Near the front of a robot's forearm, a reducer's screw heads and shoulder lie open to dust, coolant and knocks, and need a cover. Heights count forward from the forearm's end face, which is 304 mm across. The reducer's fixed flange, 280 across, fills the first 22 mm. Sixteen M10 screw heads on a 260 circle rise to 32, and the fixed case continues at 240 across up to 79. Turning parts follow and must stay free: a disc 224 across from 81, and a flange from 103. The reducer's rim offers three M5 threads, at height 11: top, bottom and one side. The cover carries no load, but every kilogram here hangs far out on the arm. 300 a year.

Nothing but knocks loads this ring, and it sits far out, so it is aluminium A356. Sand casting with one core gives the stepped inside at 300 a year without costly tooling.

The first 20 mm is bored to 280 and centres on the reducer's flange, so besides the screw holes only that bore and the rear face need machining. Behind it the cavity opens to 283, which clears the screw heads: they reach 276 across. It then narrows to 244, leaving 2 mm round the 240 case. Left open to the front, that gap would let in dust and coolant, and with the forearm level coolant could stand 19 mm deep in the cavity, round the two lowest screw heads. So once the cap is screwed on, and before the turning flange goes on, the gap is filled all round with a bead of silicone sealant, 5 mm deep and ending at height 79, clear of the turning disc. Both sides of it are fixed, so the bead does not rub. It has to be cut before the cap comes off, and laid afresh when the cap goes back.

Outside, the cap starts at 304 to sit flush with the forearm, and tapers to about 258. It is 82 mm long, so it covers the case's full height and still stops 21 mm short of the turning flange. Walls are 12 mm at the flange, deep enough to sink the three M5 heads, and 7 to 8 mm at the front.

CAD program (FreeCAD, mm):

```python
"""Roll cap."""

import math
import FreeCAD as App
import Part
from FreeCAD import Vector


def polar(radius, angle):
    return radius * math.cos(math.radians(angle)), radius * math.sin(math.radians(angle))


ROLL_FLANGE_D = 280
TUBE_DRUM_R = 152
CAP_LENGTH, CAP_SCREW_Z, CAP_SCREW_ANGLES = 82, 11, (0, 90, 270)


def outline(points):
    """A polygon in the XZ plane; a corner's third number rounds it."""
    corners = [Vector(p[0], 0, p[1]) for p in points]
    joints = []
    for i, corner in enumerate(corners):
        size = points[i][2] if len(points[i]) > 2 else 0
        if not size:
            joints.append((corner, corner, None))
            continue
        u = (corners[i - 1] - corner).normalize()
        v = (corners[(i + 1) % len(corners)] - corner).normalize()
        half = u.getAngle(v) / 2
        start = corner + u * (size / math.tan(half))
        end = corner + v * (size / math.tan(half))
        middle = corner + (u + v).normalize() * (size / math.sin(half) - size)
        joints.append((start, end, Part.Arc(start, middle, end).toShape()))
    edges = []
    for i, (start, end, arc) in enumerate(joints):
        edges.append(Part.LineSegment(joints[i - 1][1], start).toShape())
        if arc:
            edges.append(arc)
    return Part.Face(Part.Wire(edges))


def turned(section):
    """Revolves a half section (radius, height) about Z."""
    solid = outline(section).revolve(Vector(0, 0, 0), Vector(0, 0, 1), 360)
    if solid.Volume < 0:
        solid.reverse()
    return solid


def seat(d, depth, lead=0.8):
    """A machined bore with its lead-in."""
    return turned([(0, 0), (d / 2 + lead, 0), (d / 2, lead), (d / 2, depth), (0, depth)])


def screw_hole(angle, d=5.5, depth=14, sunk=(10, 6)):
    """A radial screw hole and its counterbore."""
    mouth = Vector(*polar(TUBE_DRUM_R, angle), CAP_SCREW_Z)
    inward = Vector(*polar(-1, angle), 0)
    return [
        Part.makeCylinder(sunk[0] / 2, sunk[1], mouth, inward),
        Part.makeCylinder(d / 2, depth, mouth, inward),
    ]


def cap_skin():
    return turned([(0, 0), (TUBE_DRUM_R, 0), (TUBE_DRUM_R - 1, 48, 5), (130, 60, 3), (129, CAP_LENGTH, 3), (0, CAP_LENGTH)])


def cap_room():
    """The cavity. Its front stands 2 clear of the reducer's case, and a bead of sealant fills that gap at assembly."""
    bore = ROLL_FLANGE_D / 2
    return turned([(0, -15), (bore, -15), (bore, 20), (bore + 1.5, 20), (bore + 1.5, 40, 4), (122, 52, 4), (122, CAP_LENGTH + 15), (0, CAP_LENGTH + 15)])


cap = cap_skin().cut(cap_room())
cap = cap.cut(seat(ROLL_FLANGE_D, 10))
for angle in CAP_SCREW_ANGLES:
    for tool in screw_hole(angle):
        cap = cap.cut(tool)

result = cap
Part.show(result)
```
